A toy robot's chest, drive boxes and roof need a link on each side. Design that link; 40,000 a year.

Heights count up from the drive box's top, distances back from the chest plate's rear face.
- The chest plate has holes at heights 13, 33, 53 and 73 mm. Bolts go in at 53 and 73.
- The drive box hangs from this part, bolted at 13 and 33 mm back.
- A roof strip hangs from it too, with its top face at height 83, bolted 33 mm back.
- Kit fasteners need 7.6 mm holes with four notches reaching 11 mm, and 3 mm of thickness.
- A controller on the inner side leaves 10.3 mm from the hole line. One part serves left and right.
- Worst load: the drive box is held while a child pushes back with 10 N at height 53. The chest plate takes any twist.
- Indoor use, often taken apart.

All three neighbours can be reached by one strip bent twice: 80 mm inside height, two arms of 39.8 mm, 19.6 mm wide and 3 thick. Four holes in the upright and two in each arm keep the grid going for other builds.

The push acts 50 mm above the lower arm and puts 10 × 50 = 500 N mm into it. At its first hole only 8.6 mm of width is left, about 12.5 mm³, so the stress is about 40 MPa. ABS would be at its yield; polycarbonate has half as much again in hand.

It is injection moulded, with a slide for each leg to form the holes. The inner faces fall away by 0.1 mm from the middle to each edge, which is the draft for a core in two halves that part at the middle and leave to either side. The bends have radii of 1 mm inside and 3 outside, and the arms' ends are round.

The model, in CadQuery:

```python
"""U bracket. y runs back and z up from where the inner faces of the upright and the lower arm meet: 3 mm behind the chest plate's rear face and 3 mm above the drive box's top."""

from math import atan2, cos, degrees, hypot, radians, sin
import cadquery as cq

PITCH = 20
PLATE = 3
HALF_STRIP = 9.8  # from a hole to the edge; neighbours lie 0.4 apart
HOLE_D = 7.6
NOTCH_TIP = 5.5
NOTCH_NECK = (4.15, 0.62)
RING_D, RING_W, RING_DEPTH = 14.6, 0.5, 0.15  # the fine line round each hole
PIP_D, PIP_SINK_D, PIP_SINK = 2.4, 4, 0.3  # the small holes between
CROWN = 0.1  # draft of a bracket's inner faces, from its middle to each edge
BEND_R = (1, 3)
LEG = PITCH + PITCH / 2 + HALF_STRIP
U_HEIGHT = 4 * PITCH


def polar(r, angle):
    return r * cos(radians(angle)), r * sin(radians(angle))


def spun(point, angle):
    return polar(hypot(*point), degrees(atan2(point[1], point[0])) + angle)


def turned(profile):
    """A solid of revolution about z from corners (r, z)."""
    return cq.Workplane("XZ").polyline(profile).close().revolve(360, (0, 0), (0, 1)).val()


def kit_hole(depth=PLATE):
    """The kit's hole with its four notches, from z = 0 up."""
    x, y = NOTCH_NECK
    hole = cq.Workplane("XY").moveTo(x, -y)
    for angle in range(0, 360, 90):
        hole = hole.threePointArc(spun((NOTCH_TIP, 0), angle), spun((x, y), angle))
        hole = hole.threePointArc(polar(HOLE_D / 2, 45 + angle), spun((y, x), angle))
    return hole.close().extrude(depth).val()


def section(x, relief):
    """The U's outline at x, its inner faces set back by the relief."""
    r_in, r_out = BEND_R
    low, high = -relief, U_HEIGHT + relief
    bottom, top = -PLATE, U_HEIGHT + PLATE
    return (
        cq.Workplane("YZ", origin=(x, 0, 0))
        .moveTo(LEG, low)
        .lineTo(low + r_in, low)
        .tangentArcPoint((low, low + r_in), relative=False)
        .lineTo(low, high - r_in)
        .tangentArcPoint((low + r_in, high), relative=False)
        .lineTo(LEG, high)
        .lineTo(LEG, top)
        .lineTo(bottom + r_out, top)
        .tangentArcPoint((bottom, top - r_out), relative=False)
        .lineTo(bottom, bottom + r_out)
        .tangentArcPoint((bottom + r_out, bottom), relative=False)
        .lineTo(LEG, bottom)
        .close()
        .val()
    )


sections = [section(x, relief) for x, relief in ((-HALF_STRIP, CROWN), (0, 0), (HALF_STRIP, CROWN))]
strip = cq.Workplane(obj=cq.Solid.makeLoft(sections, True))

# round ends of both arms, about their last holes
end_plane = cq.Workplane("XY", origin=(0, 1.5 * PITCH, -PLATE - 1))
end_height = U_HEIGHT + 2 * (PLATE + 1)
ends = end_plane.box(2 * PITCH, PITCH, end_height, centered=(True, False, False))
ends = ends.cut(end_plane.circle(HALF_STRIP - 0.01).extrude(end_height))
strip = strip.cut(ends)

r, w = RING_D / 2, RING_W / 2
hole = kit_hole()
ring = turned([(r - w, PLATE), (r + w, PLATE), (r, PLATE - RING_DEPTH)])
pip = turned([
    (0, 0),
    (PIP_D / 2, 0),
    (PIP_D / 2, PLATE - PIP_SINK),
    (PIP_SINK_D / 2 - PIP_SINK, PLATE - PIP_SINK),
    (PIP_SINK_D / 2, PLATE),
    (0, PLATE),
])

# each leg's inner face as a plane (x from the bend along the leg, z outward) and its number of holes
legs = [
    (cq.Plane((0, 0, 0), (0, 1, 0), (0, 0, -1)), 2),
    (cq.Plane((0, 0, 0), (0, 0, 1), (0, -1, 0)), 4),
    (cq.Plane((0, 0, U_HEIGHT), (0, 1, 0), (0, 0, 1)), 2),
]
for face, count in legs:
    for n in range(count):
        at = face.location * cq.Location(((n + 0.5) * PITCH, 0, 0))
        strip = strip.cut(hole.moved(at)).cut(ring.moved(at))
    for n in range(1, count):
        strip = strip.cut(pip.moved(face.location * cq.Location((n * PITCH, 0, 0))))

result = strip
```
